- Fixed half of a drone arm's fold joint. Datum: tube axis at the joint face; x outward, z up.
- Tube: 49.8 mm, ends at x = -7.5, with 4.1 mm holes above and below at x = -40.
- Fold pin: 7.98 mm, across the arm at x = 0, z = -35.5. The moving knuckle fills y = ±18.
- Latch: 10 mm wide, on a 4 mm pin at x = -9, z = 33.5, placed within 0.02; its foot rests at z = 27.5. A 5 mm spring stands at x = -19.5, z = 26.7.
- A sponge ring, 32 mm bore and 2 mm cord, seals the joint round a lead whose plug is 13 x 24 mm.
- Flight presses the upper faces together with 170 N m. A dropped arm, about 16 J, strikes the underside at z = -27.5, 9 to 27 mm behind the pin.
- Damp air. 600 a year.

Shock and close bores call for 7075-T6, milled from a block on all six sides. The flange is 7.5 mm thick with a 28 mm bore, just over the plug's 27.3 mm diagonal.

The fork's cheeks are 10.4 mm thick and reamed in one go. The pin pulls at least 170 / 0.063 = 2.7 kN, so each cheek's eye sees about 19 MPa. A land, 28 mm long, carries the fork and meets the blow of a dropped arm. Behind the flange the tube's bore leaves it only 2.6 mm thick in the middle, and about 9 mm at y = ±17. An arm stopped within 1 mm there presses with 16 kN on average, and it isn't yet shown that the thin middle bears this. Before the first batch, drop an arm on a finished hinge with its tube in, and check the land for dents and cracks. If it has any, relieve the moving half's striking face in the middle, so that it lands only on the thick sides, next to the cheeks.

The sleeve is slit at its open end, and two M3 screws pinch it on the tube. Two M4 threads take short screws against twisting, which leave the bore free.

The latch's ears are bored 4.03 mm, so that the pin is bonded: a press fit could crack this alloy in the wet. The seal's groove is 1.5 mm deep and squeezes the ring by a quarter. A 6 mm pocket holds the spring.

The part in FreeCAD (millimetres):

```python
"""Inner hinge."""

import math

import FreeCAD as App
import Part
from FreeCAD import Vector

CLEAR = {3: 3.4, 4: 4.5, 8: 8.4}
SLIP = 0.05
BOND = 0.03  # play of a seat for retaining compound
SKIM = 0.2
LEAD_IN = 0.5
SLIT = 1.5
SPOT_D = 6.5
LUG_HALF, LUG_SCREW, LUG_TIP = 4.5, 4.5, 8.5  # pinch lugs: half thickness; screw and tip, beyond the bore
TUBE_D = 50
SLEEVE_R, SLEEVE_FLAT, SLEEVE_LEN, SLEEVE_SIDE, FLANGE_T, CABLE_BORE = 28, 27.5, 65, 28.5, 7.5, 28
SLEEVE_LUG, SLEEVE_PINCH, SLEEVE_SCREW, FLANGE_CUT, CABLE_EDGE = 14, 58, 40, 12, 1
FLANGE_TOP = SLEEVE_SIDE - FLANGE_CUT
SLEEVE_SAW_D, SLEEVE_SAW_X, SLEEVE_SAW_Y = 50, 48, 45
PIN_DROP, PIN_D, KNUCKLE_R, KNUCKLE_HALF, KNUCKLE_FLAT = 35.5, 8, 7.5, 17, 2
LAND_LEN = 28
BUSH_RIM_T = 1
END_PLAY = 0.1
SEAL_GROOVE_W = 2.7
SEAL_GROOVE_T = 1.5
SEAL_GROOVE_D = 32.6
EAR_IN = 5.5
EAR_OUT = 12
EAR_R = 6
EAR_LEN = 18
LATCH_Z = 33.5
LATCH_X = -9
LATCH_PIN_D = 4
LATCH_TOP = 51
SPRING_X = -19.5
SPRING_D = 5
SPRING_SEAT_Z = 26.7
TUBE_BORE = TUBE_D - SKIM + SLIP
FORK_IN = KNUCKLE_HALF + BUSH_RIM_T + END_PLAY
PIN_RISE = PIN_DROP - SLEEVE_FLAT
X, Y, Z = Vector(1, 0, 0), Vector(0, 1, 0), Vector(0, 0, 1)


def turned(x, y, angle):
    c, s = math.cos(math.radians(angle)), math.sin(math.radians(angle))
    return x * c - y * s, x * s + y * c


def drill(shape, d, depth, mouths, along=Vector(0, 0, -1)):
    for m in mouths:
        shape = shape.cut(Part.makeCylinder(d / 2, depth, Vector(m), along))
    return shape


def lead_in(shape, d, mouths, along=Vector(0, 0, -1), size=LEAD_IN):
    for m in mouths:
        shape = shape.cut(Part.makeCone(d / 2 + size, d / 2 - size, 2 * size, Vector(m), along))
    return shape


def block(xs, ys, zs):
    corner = Vector(min(xs), min(ys), min(zs))
    return Part.makeBox(abs(xs[1] - xs[0]), abs(ys[1] - ys[0]), abs(zs[1] - zs[0]), corner)


def pinch_hole(shape, at, along):
    """M3 across a slit at that point: a spot face and clearance in the near lug, thread in the far one."""
    head = Vector(at) - along * LUG_HALF
    shape = drill(shape, SPOT_D, 30, [head], along * -1)
    shape = drill(shape, CLEAR[3], LUG_HALF, [head], along)
    return drill(shape, 3, 30, [at], along)


def tangent_point(r, x, y, side=1):
    """Where a line from (x, y) touches the circle r, on its anticlockwise side or (-1) on the other."""
    far = math.hypot(x, y)
    return turned(r * r / far, side * r * math.sqrt(1 - (r / far) ** 2), math.degrees(math.atan2(y, x)))


def lugged_ring(r, bore):
    """A clamp's section: a circle that runs out into pinch lugs along y."""
    tip = bore / 2 + LUG_TIP
    y, z = tangent_point(r, tip, LUG_HALF)
    right = Part.makePolygon([Vector(0, y, -z), Vector(0, tip, -LUG_HALF), Vector(0, tip, LUG_HALF), Vector(0, y, z)])
    top = Part.Arc(Vector(0, y, z), Vector(0, 0, r), Vector(0, -y, z)).toShape()
    left = Part.makePolygon([Vector(0, -y, z), Vector(0, -tip, LUG_HALF), Vector(0, -tip, -LUG_HALF), Vector(0, -y, -z)])
    bottom = Part.Arc(Vector(0, -y, -z), Vector(0, 0, -r), Vector(0, y, -z)).toShape()
    return Part.Face(Part.Wire(right.Edges + [top] + left.Edges + [bottom]))


def sleeve_pad(half, s):
    """A flat on top of a hinge's sleeve or (-1) under it, with flanks that run out into the round."""
    y, z = tangent_point(SLEEVE_R, -half, SLEEVE_FLAT)
    points = [(-y, s * z), (half, s * SLEEVE_FLAT), (-half, s * SLEEVE_FLAT), (y, s * z), (-y, s * z)]
    return Part.Face(Part.makePolygon([Vector(0, *p) for p in points]))


def hinge_sleeve(s, ear_x):
    """What both hinge halves share; s = 1 reaches outward from the joint face, -1 inward."""
    half = lugged_ring(SLEEVE_R, TUBE_D).extrude(X * (s * SLEEVE_LEN))
    half = half.common(block((0, s * SLEEVE_LEN), (-40, 40), (-SLEEVE_FLAT, SLEEVE_FLAT)))
    lug_x = s * (SLEEVE_LEN - SLEEVE_LUG)
    for side in (-1, 1):  # the lugs stand out at the open end only
        plan = block((lug_x, lug_x - s * 80), (side * SLEEVE_SIDE, side * (SLEEVE_SIDE + 40)), (-SLEEVE_R, SLEEVE_R))
        plan = plan.makeFillet(6.5, [e for e in plan.Edges if e.BoundBox.ZLength > SLEEVE_R])
        half = half.cut(plan)

    flange = Part.Face(Part.makePolygon([
        Vector(0, -SLEEVE_SIDE, -SLEEVE_FLAT),
        Vector(0, SLEEVE_SIDE, -SLEEVE_FLAT),
        Vector(0, SLEEVE_SIDE, SLEEVE_FLAT - FLANGE_CUT),
        Vector(0, FLANGE_TOP, SLEEVE_FLAT),
        Vector(0, -FLANGE_TOP, SLEEVE_FLAT),
        Vector(0, -SLEEVE_SIDE, SLEEVE_FLAT - FLANGE_CUT),
        Vector(0, -SLEEVE_SIDE, -SLEEVE_FLAT),
    ]))
    half = half.fuse(flange.extrude(X * (s * FLANGE_T)))

    # latch ears
    foot = Part.makePolygon([
        Vector(ear_x - EAR_R, -EAR_OUT, LATCH_Z),
        Vector(ear_x - EAR_R, -EAR_OUT, SLEEVE_FLAT),
        Vector(ear_x + EAR_R, -EAR_OUT, SLEEVE_FLAT),
        Vector(ear_x + EAR_R, -EAR_OUT, LATCH_Z),
    ])
    crown = Part.Arc(
        Vector(ear_x + EAR_R, -EAR_OUT, LATCH_Z),
        Vector(ear_x, -EAR_OUT, LATCH_Z + EAR_R),
        Vector(ear_x - EAR_R, -EAR_OUT, LATCH_Z),
    ).toShape()
    half = half.fuse(Part.Face(Part.Wire(foot.Edges + [crown])).extrude(Y * (2 * EAR_OUT)))
    half = half.fuse(sleeve_pad(FLANGE_TOP, 1).extrude(X * (s * EAR_LEN)))  # the pad that they stand on
    if s > 0:  # the heel's foot
        half = half.fuse(sleeve_pad(KNUCKLE_HALF + 0.6, -1).extrude(X * LAND_LEN))
    else:  # the land that the heel meets, which also carries the fork
        half = half.fuse(block((-LAND_LEN, 0), (-SLEEVE_SIDE, SLEEVE_SIDE), (-SLEEVE_FLAT, 0)))
    half = half.cut(block((-30, 30), (-EAR_IN, EAR_IN), (SLEEVE_FLAT, LATCH_TOP))).removeSplitter()

    half = drill(half, LATCH_PIN_D + BOND, 2 * EAR_OUT, [(ear_x, EAR_OUT, LATCH_Z)], Y * -1)
    half = drill(half, TUBE_BORE, SLEEVE_LEN - FLANGE_T, [(s * SLEEVE_LEN, 0, 0)], X * -s)
    half = lead_in(half, TUBE_BORE, [(s * SLEEVE_LEN, 0, 0)], X * -s)
    half = drill(half, CABLE_BORE, FLANGE_T, [(0, 0, 0)], X * s)
    half = lead_in(half, CABLE_BORE, [(0, 0, 0)], X * s, CABLE_EDGE)
    half = lead_in(half, CABLE_BORE, [(s * FLANGE_T, 0, 0)], X * -s, CABLE_EDGE)
    half = drill(half, 4, 2 * SLEEVE_FLAT, [(s * SLEEVE_SCREW, 0, SLEEVE_FLAT)])  # two short screws pin the tube and leave its bore to the harness
    for side in (-1, 1):
        half = pinch_hole(half, (s * SLEEVE_PINCH, side * (TUBE_D / 2 + LUG_SCREW), 0), Z * -1)

    # the slitting saw's run-out
    saw_r = SLEEVE_SAW_D / 2
    near, far = s * SLEEVE_SAW_X, s * (SLEEVE_SAW_X + SLEEVE_SAW_D)
    for side in (-1, 1):
        y = side * SLEEVE_SAW_Y
        sides = Part.makePolygon([
            Vector(near, y + saw_r, -SLIT / 2),
            Vector(far, y + saw_r, -SLIT / 2),
            Vector(far, y - saw_r, -SLIT / 2),
            Vector(near, y - saw_r, -SLIT / 2),
        ])
        end = Part.Arc(
            Vector(near, y - saw_r, -SLIT / 2),
            Vector(near - s * saw_r, y, -SLIT / 2),
            Vector(near, y + saw_r, -SLIT / 2),
        ).toShape()
        half = half.cut(Part.Face(Part.Wire(sides.Edges + [end])).extrude(Z * SLIT))
    return half


half = hinge_sleeve(-1, LATCH_X)


def fork_point(x, z):
    """A point of the fork's profile, measured from the pin."""
    return Vector(x, -SLEEVE_SIDE, z - PIN_DROP)


# fork
back = fork_point(*tangent_point(KNUCKLE_R, -LAND_LEN, PIN_RISE))
front = fork_point(*tangent_point(KNUCKLE_R, KNUCKLE_FLAT, KNUCKLE_R, -1))
knuckle = Part.Arc(back, fork_point(KNUCKLE_R, 0), front).toShape()
outline = Part.makePolygon([
    front,
    fork_point(KNUCKLE_FLAT, KNUCKLE_R),
    fork_point(0, KNUCKLE_R),
    fork_point(0, PIN_RISE),
    fork_point(-LAND_LEN, PIN_RISE),
    back,
])
fork = Part.Face(Part.Wire([knuckle] + outline.Edges)).extrude(Y * (2 * SLEEVE_SIDE))
half = half.fuse(fork)
half = half.cut(block((-LAND_LEN, KNUCKLE_R), (-FORK_IN, FORK_IN), (-PIN_DROP - KNUCKLE_R, -SLEEVE_FLAT)))
half = drill(half, PIN_D, 2 * SLEEVE_SIDE, [(0, SLEEVE_SIDE, -PIN_DROP)], Y * -1)

# O-ring groove
groove = Part.makeCylinder(SEAL_GROOVE_D / 2 + SEAL_GROOVE_W, SEAL_GROOVE_T, Vector(0, 0, 0), X * -1)
groove = groove.cut(Part.makeCylinder(SEAL_GROOVE_D / 2, SEAL_GROOVE_T, Vector(0, 0, 0), X * -1))
half = half.cut(groove)
half = drill(half, SPRING_D + 1, 10, [(SPRING_X, 0, SPRING_SEAT_Z)], Z)

result = half.removeSplitter()
Part.show(result)
```
